- Closes the right half of a robot's column round a moving lift.
- Datum: the column's middle plane and its foot plate. The top plate is 720 mm up.
- Two slotted posts stand inside, slots 65 mm from the middle. Their outer faces, on which the panel lies, are 325 mm apart front to rear. A fender beside the column begins 100.6 mm from the middle.
- Front M4 screws, in the post's slot: 64, 102, 137 and 650 mm up. Rear: 64, 232, 428, 463 and 710 mm. Some also hold a guard, a rear cover and a notebook frame.
- Parts on the lift, 52 mm to each side of the middle, travel through the front opening.
- A grey pane, 184 by 504 mm, is taped inside the flank, from 164 mm up, starting 98 mm behind the front face. Openings must stay within it.
- Must come off for service.
- Yearly: 1.

Service access decides the form. One channel wraps front, flank and rear, and comes off sideways once its screws and the covers beside it are off. Two bends also stiffen the sheet, so 1.5 mm of 5052 is enough for a cover 719 mm high. It stops 0.6 mm short of the top plate, so that it never has to be forced in.

The flank is 100 mm from the middle. The front and rear legs are 46 mm wide and end 54 mm from the middle, 2 mm clear of the parts on the lift. The screws' 4.5 mm holes sit over the posts' slots, where the nuts can slide to meet them.

Two slanted windows are cut in the flank. They stay at least 13 mm inside the pane's edge, which leaves a band for the tape. Three 2 mm holes are also cut in the front leg. The panel is powder coated white.

CAD program (build123d, mm):

```python
"""Right panel. x = 0 is the column's middle plane; z = 0 is the floor, 248 mm below the foot plate; y = 0 lies 180 mm behind the front face."""

from build123d import *

UP = (0, 0, 1)
LEFT = (1, 0, 0)
FORE = (0, -1, 0)
AFT = (0, 1, 0)
SIDES = (-1, 1)
CUT = Mode.SUBTRACT


def seats(way, points, along=None):
    """Places for screw heads or holes, z pointing out of the work; along: the groove under them."""
    return [Location(Plane(p, x_dir=along, z_dir=way)) for p in points]


def both(*points):
    """Each point and its twin on the other side."""
    return [(s * x, y, z) for x, y, z in points for s in SIDES]


THIN = 1.5
PLATE = 3
COVER = 5
CLEAR = {2: 2.2, 2.5: 2.9, 3: 3.4, 4: 4.5, 5: 5.5, 6: 6.6, 10: 10.5}
STACK_PLAY = 0.6  # where a cut or printed piece stands between two others
CELL = 20
GROOVE = [(3.1, 0), (3.1, 1.8), (5.5, 1.8), (5.5, 3.4), (2.8, 6.1)]  # half width and depth
DECK_Z = 245
FOOT_Z = DECK_Z + PLATE
COLUMN_X, COLUMN_FRONT, COLUMN_BACK, COLUMN_H, SLOT_X = 100, -180, 148, 720, 54
COLUMN_TOP = FOOT_Z + COLUMN_H
POST_X = 65
WINDOWS = [[(88, 903), (-68, 903), (-68, 866), (70, 716), (88, 728)], [(-51, 766), (-68, 755), (-68, 437), (-54, 425), (84, 563), (84, 599)]]
PANEL_SCREWS = seats(FORE, both((POST_X, COLUMN_FRONT, 312), (POST_X, COLUMN_FRONT, 898)), UP) + seats(AFT, both((POST_X, COLUMN_BACK, 312)), UP)
PANEL_HOLES = seats(FORE, [(79, COLUMN_FRONT, 538 + 115 * k) for k in range(3)])
BOSS_FLOOR = 3.5
GUARD_BLOCK_SCREWS = seats(FORE, both(*[(POST_X, COLUMN_FRONT - BOSS_FLOOR, z) for z in (350, 385)]), UP)
BACK_COVER_SCREWS = seats(AFT, both(*[(POST_X, COLUMN_BACK + BOSS_FLOOR, z) for z in (480, 676)]), UP)
BAR_Y = COLUMN_BACK + CELL / 2
BAR_Z = (711, 958)
BAR_SINK = GROOVE[-1][1]
BAR_SCREWS = seats(AFT, both(*[(POST_X, BAR_Y + CELL / 2 - BAR_SINK, z) for z in BAR_Z]), UP)


def across(axis, at):
    """The sketch plane square to an axis: (y, z) for x, (x, z) for y, (x, y) for z."""
    return {"x": Plane.YZ.offset(at), "y": Plane.XZ.offset(-at), "z": Plane.XY.offset(at)}[axis]


def outline(points, plane=Plane.XY):
    """A sketch through corners (u, v) or (u, v, radius)."""
    with BuildSketch(plane) as sketch:
        Polygon(*[p[:2] for p in points], align=None)
        for u, v, radius in (p for p in points if len(p) > 2):
            fillet(sketch.vertices().sort_by_distance((u, v, 0))[0], radius)
    return sketch.sketch


def prism(points, axis, start, end, mode=Mode.ADD):
    """Extrudes an outline along an axis."""
    return extrude(outline(points, across(axis, min(start, end))), abs(end - start), dir={"x": LEFT, "y": AFT, "z": UP}[axis], mode=mode)


def rounds(places, d, start, end, mode=Mode.ADD):
    """Cylinders on the z axes of places."""
    with Locations(*[at * Pos(0, 0, (start + end) / 2) for at in places]):
        Cylinder(d / 2, abs(end - start), mode=mode)


def holes(places, d, depth, above=0):
    rounds(places, d, above, -depth, CUT)


def bend_radius(t):
    return {PLATE: 4, COVER: 6.5}.get(t, t)


def folded(path, t):
    """Section of a sheet that lies to the left of a path."""
    r = bend_radius(t)
    ways = [(Vector(*b) - Vector(*a)).normalized() for a, b in zip(path, path[1:])]
    near, far = [], []
    for p, a, b in zip(path, [ways[0], *ways], [*ways, ways[-1]]):
        shift = Vector(-a.Y - b.Y, a.X + b.X) * (t / (1 + a.dot(b)))
        turn = a.cross(b).Z
        radii = ((), ()) if abs(turn) < 1e-6 else ((r + t,), (r,)) if turn > 0 else ((r,), (r + t,))
        near.append((*p, *radii[0]))
        far.append((p[0] + shift.X, p[1] + shift.Y, *radii[1]))
    return near + far[::-1]


def make_left_panel():
    with BuildPart() as panel:
        prism(folded([(SLOT_X, COLUMN_FRONT), (COLUMN_X, COLUMN_FRONT), (COLUMN_X, COLUMN_BACK), (SLOT_X, COLUMN_BACK)], THIN), "z", FOOT_Z, COLUMN_TOP - STACK_PLAY)
        for window in WINDOWS:
            prism([(*p, 2) for p in window], "x", COLUMN_X - THIN, COLUMN_X, CUT)
        holes(PANEL_SCREWS + GUARD_BLOCK_SCREWS + BACK_COVER_SCREWS + BAR_SCREWS, CLEAR[4], CELL + PLATE)
        holes(PANEL_HOLES, 2, THIN)
    return panel.part


part = make_left_panel()

with BuildPart() as piece:
    add(mirror(part, Plane.YZ, mode=Mode.PRIVATE))

result = piece.part
```
